Two parts of a robot's sensor holder have hole patterns that do not match, and this piece joins them. The upper part presents a flat 62 mm flange with a 24 mm recess, 2.5 mm deep, and four 3.4 mm holes on a 50 mm circle, whose M3 × 12 screws come down through 6 mm of flange. The lower part is a block, 46 mm wide and 35 mm deep, with two M4 threads 17.5 mm either side of the axis along its width; the nearer long edge lies 15 mm from the axis. Seen from above, the flange's four holes stand 15° clockwise of the line through the M4 threads. A crash pushes the tool sideways with about 400 N, 44 mm below the block's top. 1,000 pieces a year.

A flat disc of 6061, turned from bar and drilled in a jig, is enough. It goes onto the block first and under the flange second, so both sets of screws enter from above.

Thickness follows from the screws. The M3 × 12 have 6 mm left after the flange, and a 6 mm disc uses all of it: two diameters of thread, with no tip touching the block. The two M4 screws are countersunk, because the flange must lie flat over their heads. The cone takes 2.35 mm and leaves 3.65 mm beneath.

In a crash the block tips about its nearer edge: 400 N × 44 mm / 15 mm = 1.2 kN, or about 590 N for each M4 screw, well within its strength.

A pilot of 23.96 mm, 2 mm high, centres the disc in the recess. The countersinks stop 0.9 mm short of it.

The model, in OpenSCAD:

```openscad
/* Tool adapter. */

$fn = 96;
eps = 0.01;

FIT = 0.04;          // a pilot's clearance
LEAD_IN = 0.5;       // chamfer at bores and spigots
CLEAR_M4 = 4.5;

DISC_D = 62;
DISC_T = 6;
DISC_CIRCLE = 50;
TOOL_PILOT_D = 24;
TOOL_PILOT = 2;
THREAD_D = 3;        // threads stand at their major diameter
CLAMP_Y = 17.5;
SINK_D = 9.2;

// Revolves an outline of [radius, z] points about an upright axis.
module turned(points) {
    rotate_extrude($fn = 192) polygon(points);
}

// A through hole's cutter, with its mouth at z = 0.
module drill(d, depth, sink = 0) {
    translate([0, 0, -depth - eps])
        cylinder(d = d, h = depth + 2 * eps);
    if (sink > 0)
        rotate_extrude()
            polygon([
                [0, eps], [sink / 2, eps], [sink / 2, 0],
                [d / 2, (d - sink) / 2], [0, (d - sink) / 2]
            ]);
}

module adapter() {
    r = DISC_D / 2;
    pilot = (TOOL_PILOT_D - FIT) / 2;
    c = LEAD_IN;
    top = DISC_T + TOOL_PILOT;

    difference() {
        turned([
            [0, 0], [r, 0], [r, DISC_T], [pilot, DISC_T],
            [pilot, top - c], [pilot - c, top], [0, top]
        ]);

        // M3 threads
        for (k = [0:3])
            rotate([0, 0, 75 + 90 * k])
                translate([DISC_CIRCLE / 2, 0, DISC_T])
                    drill(THREAD_D, DISC_T);

        // countersunk M4 clearance holes
        for (y = [-CLAMP_Y, CLAMP_Y])
            translate([0, y, DISC_T])
                drill(CLEAR_M4, DISC_T, sink = SINK_D);
    }
}

adapter();
```
